In a drone's outrunner motor, this piece joins the turning bell to two bearings and centres the propeller. Heights are from the motor's foot: the bearings, 6 mm bore and 5 mm wide, start at 0 and 16.5 mm; the bell is bored 6.00 mm from 22.3 to 29 mm, with a recess 7.3 mm across above that; the propeller's hub, with a 4 mm centre hole, lies from 31 to 39 mm under a flat plate. A wave washer between the upper bearing and the bell preloads both bearings with 20 N. The propeller is screwed to the bell, so drive torque bypasses this piece, but it must hold the bell down against 50 N of lift at up to 5,000 rpm, in rain. No pressing force may pass through the bearings' balls in assembly, 7 mm are free below the foot, and 600 are needed a year.

The lift needs a positive path, not just a press fit. A head 7.2 mm across and 1.5 mm thick sits in the bell's recess and is pulled up by it. At the other end a groove 5 mm across takes a clip, which bears on the lower bearing through a 0.5 mm shim. The groove is the thinnest loaded section, and carries the wave washer's 20 N on top of the lift: 70 N / 19.6 mm² = 3.6 MPa.

The fits differ along the length. In the bell the shaft is 6.02 mm, a press fit. Through the bearings it is 5.98 mm, so it slides in and is bonded, and nothing is pressed through the balls. The tip is 3.96 mm for the propeller's hole and ends 1 mm below the plate, so that the plate clamps the hub and not the shaft.

These steps call for turning, then grinding. Stainless 420 resists rain and can be hardened, here to HRC 50.

The model, in CadQuery:

```python
"""Motor shaft."""

import cadquery as cq

BEARING_BORE = 6
JOURNAL_D = BEARING_BORE - 0.02
TOWER_H = 22
PROP_Z = 31
SHAFT_PRESS, PILOT_D, PILOT_L = 0.02, 4, 7
SHAFT_HEAD_D, SHAFT_HEAD_Z = 7.2, PROP_Z - 2  # the head takes the lift from the bell
SHIM_T = 0.5

CLIP_GROOVE = (-SHIM_T - 0.75, -SHIM_T)
SHAFT_END = CLIP_GROOVE[0] - 1.5
SHAFT_PROFILE = [(PILOT_D / 2 - 0.5, PROP_Z + PILOT_L), (PILOT_D / 2 - 0.02, PROP_Z + PILOT_L - 0.5), (PILOT_D / 2 - 0.02, PROP_Z - 0.5), (SHAFT_HEAD_D / 2, PROP_Z - 0.5), (SHAFT_HEAD_D / 2, SHAFT_HEAD_Z),
                 ((BEARING_BORE + SHAFT_PRESS) / 2, SHAFT_HEAD_Z), ((BEARING_BORE + SHAFT_PRESS) / 2, TOWER_H + 0.5), (JOURNAL_D / 2, TOWER_H + 0.5),
                 (JOURNAL_D / 2, CLIP_GROOVE[1]), (2.5, CLIP_GROOVE[1]), (2.5, CLIP_GROOVE[0]), (JOURNAL_D / 2, CLIP_GROOVE[0]),
                 (JOURNAL_D / 2, SHAFT_END + 0.4), (JOURNAL_D / 2 - 0.4, SHAFT_END)]

shaft = (
    cq.Workplane("XZ")
    .polyline([(0, PROP_Z + PILOT_L), *SHAFT_PROFILE, (0, SHAFT_END)])
    .close()
    .revolve(360, (0, 0), (0, 1))
)

result = shaft
```
